Background: a drone's camera is kept level by a micro servo that turns it about a fore-and-aft roll axis. This bracket hangs that servo under the camera base.

Datum: the roll axis, and the front plane of the servo's ears.

- Servo: 8.2 mm wide; body from 4.1 mm below the axis to 12.3 mm above; 11.5 mm deep behind the plane, with a nose 3 mm ahead of it. Ear holes for 1.4 mm screws are 6.1 mm below and 14.3 mm above the axis. It goes in from behind.
- Base: flat underside 33.5 mm above the axis. In it, 3 mm behind the plane, are a 2.1 mm locating hole in the middle and, 8.5 mm to each side, 1.35 mm holes for 1.7 mm screws.
- The moving link starts 4.5 mm ahead of the plane and swings 30 degrees each way.
- Load: 25 mN m about the axis, and about 10 g of camera and link hanging up to 23 mm ahead.
- It must be stiff, or the picture shakes.
- 100,000 a year.

The loads are small: 25 N mm across an 11 mm wide post is under 1 MPa. Stiffness decides, and it must come from the shape, so I put the material into ribs. Polycarbonate, at about 2.4 GPa, is hardly stiffer than ABS; I choose it because it is tougher in a hard landing.

A frame 3.2 mm thick surrounds the servo's nose and stays behind the moving link. The ears screw to its back. Their pilots are 1.2 mm, wider than usual for a 1.4 mm screw, because polycarbonate cracks round a tight one.

Above the servo the post is hollowed from behind to a 1.4 mm skin, which matches the flange and avoids sink marks. Two ribs, 1.1 mm thick, run up beside the servo's body and deepen to 7.4 mm before they reach the flange, so the post resists nodding. Fillets of 0.6 mm join them to the flange.

The 1.4 mm flange takes two screws, and a 2 mm peg sets its place. One mould slide forms the flange's face, peg and holes; the rest draws straight.

The part in CadQuery (millimetres):

```python
"""Gimbal post. In the roll servo's frame: x points up, z forward."""

import math
import cadquery as cq

WALL = 1.2
ROOT_R = WALL / 2
CLEAR = 2
PC_PILOT = 1.2  # wider in polycarbonate, which would crack
BASE_Z = 60.5
PLATE_T = 1.4
POST_SCREWS = [(-8.5, 9), (8.5, 9)]
POST_PEG = (0, 9)
GIMBAL_Z = 27
ROLL_SERVO_Y = 12
SERVO_W = 8.2
SERVO_X = (-4.1, 12.3)
SERVO_HOLES = (-6.1, 14.3)
FRAME_T = 3.2


def lean(height, degrees=1):
    return abs(height) * math.tan(math.radians(degrees))


def pilot(at, d, mouth, floor):
    """A screw's pilot hole with its lead-in."""
    r = d / 2
    return (
        cq.Workplane("XZ", origin=(*at, 0))
        .polyline([(0, mouth - 0.1), (r + 0.35, mouth - 0.1), (r, mouth + 0.25), (r, floor), (0, floor)])
        .close()
        .revolve(360, (0, 0, 0), (0, 1, 0))
    )


def pad(xs, ys, root, tip, r=0, draft=1):
    """A rib, pad or pocket along z: xs by ys at its tip, with corner radius r, and wider toward its root."""
    sections = []
    for z, more in ((0, lean(tip - root, draft)), (tip - root, 0)):
        section = cq.Sketch().rect(abs(xs[1] - xs[0]) + 2 * more, abs(ys[1] - ys[0]) + 2 * more)
        if r:
            section = section.vertices().fillet(r + more).reset()
        sections.append(section.moved(cq.Location(cq.Vector(0, 0, z))))
    return cq.Workplane("XY", origin=(sum(xs) / 2, sum(ys) / 2, root)).placeSketch(*sections).loft(ruled=True)


def span(size, middle=0):
    return middle - size / 2, middle + size / 2


def servo_frame_cuts():
    cuts = pad(span(SERVO_X[1] - SERVO_X[0] + 0.2, sum(SERVO_X) / 2), span(SERVO_W + 0.2), -0.1, FRAME_T + 0.1, 0.7)
    for x in SERVO_HOLES:
        cuts = cuts.add(pilot((x, 0), PC_PILOT, 0, FRAME_T + 1))
    return cuts.vals()


def servo_frame(length=SERVO_HOLES[1] + 2):
    return pad((SERVO_HOLES[0] - 2, length), span(SERVO_W + 2.8), 0, FRAME_T, 1.5)


top, back, half = BASE_Z - GIMBAL_Z, -7.4, SERVO_W / 2 + 1.45

gussets = pad((top - PLATE_T + 0.1, top), span(22.8), 0, back, draft=0.7)
for side in (1, -1):
    gussets = gussets.union(pad((0, top - 0.5), span(1.1, side * (half - 0.67)), 0, back, draft=0.7))
# the corners between the ribs and the plate
gussets = gussets.edges(
    cq.selectors.BoxSelector((top - PLATE_T - 0.1, -half - 0.5, back + 2), (top - PLATE_T + 0.2, half + 0.5, -2))
).fillet(ROOT_R)
gussets = gussets.intersect(
    cq.Workplane("XZ")
    .polyline([(2, 0), (SERVO_HOLES[1], back), (top, back), (top, 0)])
    .close()
    .extrude(15, both=True)
)

post = (
    servo_frame(top - 0.5)
    .union(pad((top - PLATE_T, top), span(23), 0, FRAME_T, draft=0))
    .union(gussets)
)
for cut in servo_frame_cuts():
    post = post.cut(cq.Workplane(obj=cut))

pocket = pad((SERVO_HOLES[1] + 2, top - PLATE_T - 0.1), span(SERVO_W), -0.1, FRAME_T - 1.4, 1)
post = post.cut(pocket.faces(">Z").edges().fillet(ROOT_R))

screws = (
    cq.Workplane("YZ", origin=(top - 3, 0, 0))
    .pushPoints([(x, y - ROLL_SERVO_Y) for x, y in POST_SCREWS])
    .circle(CLEAR / 2)
    .extrude(4)
)
peg = (
    cq.Workplane("YZ", origin=(top, POST_PEG[0], POST_PEG[1] - ROLL_SERVO_Y))
    .circle(1)
    .extrude(1.3)
    .faces(">X")
    .edges()
    .chamfer(0.3)
)
post = post.cut(screws).union(peg)

result = post
```
